Design the visible cover for the drive wheel of a robotic mower; 60,000 a year. It lies in a round recess, 182 mm across, whose bottom corner is rounded to 1.5 mm. Heights count from the recess floor. The wheel's central boss ends at 3 mm, and a 13 mm hub neck rises through it to 5 mm, where an M5 screw clamps a 20 mm washer. Five red blocks stand up from the floor and must show through: each runs from 33 to 81 mm radius, is 13 mm wide inside and 30 outside, and its top is domed, on an arc that would be 8.3 mm high at 25 mm radius, is 11 at 58 and would be 8.8 at 84; that makes the block about 9.5 mm high at its inner end. A cap 45.6 mm across snaps in at the centre; above its 45.4 mm ridge it has a groove 44.6 mm across, from 7.5 to 9 mm high. Wet grass, sun and knocks against kerbs are daily life.

The cover carries no drive load, so a 2 mm ASA shell is enough, moulded in its final grey. Its crown follows the blocks 1 mm higher, which leaves them slightly sunk and protects their edges. Each window clears its block by about 0.4 mm.

No separate screws hold it. A 2 mm floor at the hub fills the space between boss and washer, so the wheel's own screw traps it while the metal neck takes the clamping force. The outside is 181.2 mm across, and a 1 mm chamfer at the foot clears the recess's rounded corner.

Between the windows I sink five fields to 4 mm above the recess floor. Their sloping walls tie the crown to a lower level and stiffen it against knocks. Five small catches grip over the cap's ridge by 0.3 mm. Under each is a slot through the floor, so the mould's core forms the catch directly and no slides are needed.

CAD program (CadQuery, mm):

```python
"""Wheel face. z runs outward along the axle, and the recess floor is at z = 20."""

import math
import cadquery as cq

COVE, ROOT = 0.5, 0.25  # inside corners of mouldings, as a share of the wall: between walls, and at the root of a rib or boss
PLATE = 3
WHEEL_X = 144
FACE_R = 91
SPOKES, WINDOW, FIELD, FIELD_Z = 5, (33, 81, 6.5, 15), (30, 84, 8, 35), 24  # inner and outer radius, inner and outer half width
FACE_CROWN, FACE_WALL, WEB_Z, CAP_R = ((25, 29.3), (58, 32), (84, 29.8)), 2, (17, 20), 23
WHEEL_HUB = (16, 13, 5.5)
FACE_GAP, FACE_CHAMFER = 0.4, 1  # keep the gates' scars off the wheel's rim, and the face's foot off the cove there
AXLE_END = 164


def turned(*points, angle=360):
    """A solid of (r, z) corners, revolved about z."""
    return cq.Workplane("XZ").polyline(points).close().revolve(angle, (0, 0, 0), (0, 1, 0))


def sector(size, z, grow=0.0, corner=2.5):
    """A window or field of the wheel face, along +x: straight at the hub, round at the rim."""
    r0, r1, w0, w1 = size
    slope = (w1 - w0) / (r1 - r0)
    near, far = (w0 + grow * (math.hypot(1, slope) - slope), w1 + grow * (math.hypot(1, slope) + slope))
    x0, x1 = r0 - grow, r1 + grow
    side = math.sqrt(x1 * x1 - far * far)
    far -= (x1 - side) * slope
    wire = (
        cq.Workplane("XY", origin=(0, 0, z))
        .moveTo(side, far)
        .lineTo(x0, near)
        .lineTo(x0, -near)
        .lineTo(side, -far)
        .threePointArc((x1, 0), (side, far))
        .close()
        .val()
    )
    return wire.fillet2D(corner, wire.Vertices())


def spokes(solid, start=0.0):
    turns = [solid.rotate(cq.Vector(0, 0, 0), cq.Vector(0, 0, 1), start + k * 360 / SPOKES) for k in range(SPOKES)]
    return cq.Workplane(obj=cq.Compound.makeCompound(turns))


def taper(size, z0, grow0, z1, grow1):
    return cq.Solid.makeLoft([sector(size, z0, grow0), sector(size, z1, grow1)], True)


FACE_FLOOR_Z, CATCH_Z = AXLE_END - WHEEL_X + 3, 27.6

floor, half, foot, rim = FACE_FLOOR_Z, 180 / SPOKES, WEB_Z[1], FACE_R - FACE_GAP
(inner, low), (middle, high), (outer, edge_z) = FACE_CROWN

# the room behind the face
room = (
    cq.Workplane("XZ")
    .moveTo(inner + 0.5, low - FACE_WALL)
    .threePointArc((middle, high - FACE_WALL), (rim - 2.5, low - FACE_WALL))
    .lineTo(rim - 2.2, foot)
    .lineTo(0, foot)
    .lineTo(0, floor)
    .lineTo(25.2, floor)
    .close()
    .revolve(360, (0, 0, 0), (0, 1, 0))
    .cut(spokes(taper(FIELD, FIELD_Z - FACE_WALL, -3.4, 33, 3.4), half))
)
# every edge of the crowned surface but its seam, which lies in the plane y = 0
room = room.faces(">Z").edges().filter(lambda e: e.BoundingBox().ylen > 0.1).fillet(COVE * FACE_WALL)

# a sunken field between two spokes
field = cq.Workplane(obj=taper(FIELD, FIELD_Z, -4.4, 33, 1.2)).faces("<Z").edges().fillet(COVE * FACE_WALL)

# the hub's cup, rounded at the root of its wall
hub = (
    turned((0, foot), (26, foot), (25, low), (CAP_R + 0.2, low), (CAP_R, floor + FACE_WALL), (0, floor + FACE_WALL))
    .edges("%CIRCLE")
    .edges("<<Z[1]")
    .fillet(ROOT * PLATE)
)

# the five windows, and a slot in the hub's floor under each of the cap's catches
windows = spokes(taper(WINDOW, 25, 0.3, 34, -0.1))
slot = turned(
    (CAP_R - 3.4, FACE_FLOOR_Z), (CAP_R + 0.5, FACE_FLOOR_Z), (CAP_R + 0.3, CATCH_Z), (CAP_R - 3.1, CATCH_Z), angle=18
)
catch = turned((CAP_R - 0.6, CATCH_Z), (CAP_R + 1, CATCH_Z), (CAP_R + 1, 28.8), (CAP_R, 28.8), angle=16)

face = (
    cq.Workplane("XZ")
    .moveTo(inner, low)
    .threePointArc((middle, high), (outer, edge_z))
    .lineTo(rim - 0.3, edge_z)
    .lineTo(rim, foot)
    .lineTo(25.2, foot)
    .close()
    .revolve(360, (0, 0, 0), (0, 1, 0))
    .cut(turned((rim - FACE_CHAMFER, foot), (rim + 1, foot), (rim + 1, foot + FACE_CHAMFER + 1)))
    .union(hub)
    .cut(room)
    .cut(spokes(field.val(), half))
    .cut(windows)
    .cut(spokes(slot.val(), -9))
    .union(spokes(catch.val(), -8))
    .cut(cq.Workplane("XY", origin=(0, 0, floor)).circle((WHEEL_HUB[1] + 0.3) / 2).extrude(FACE_WALL))
)

result = face
```
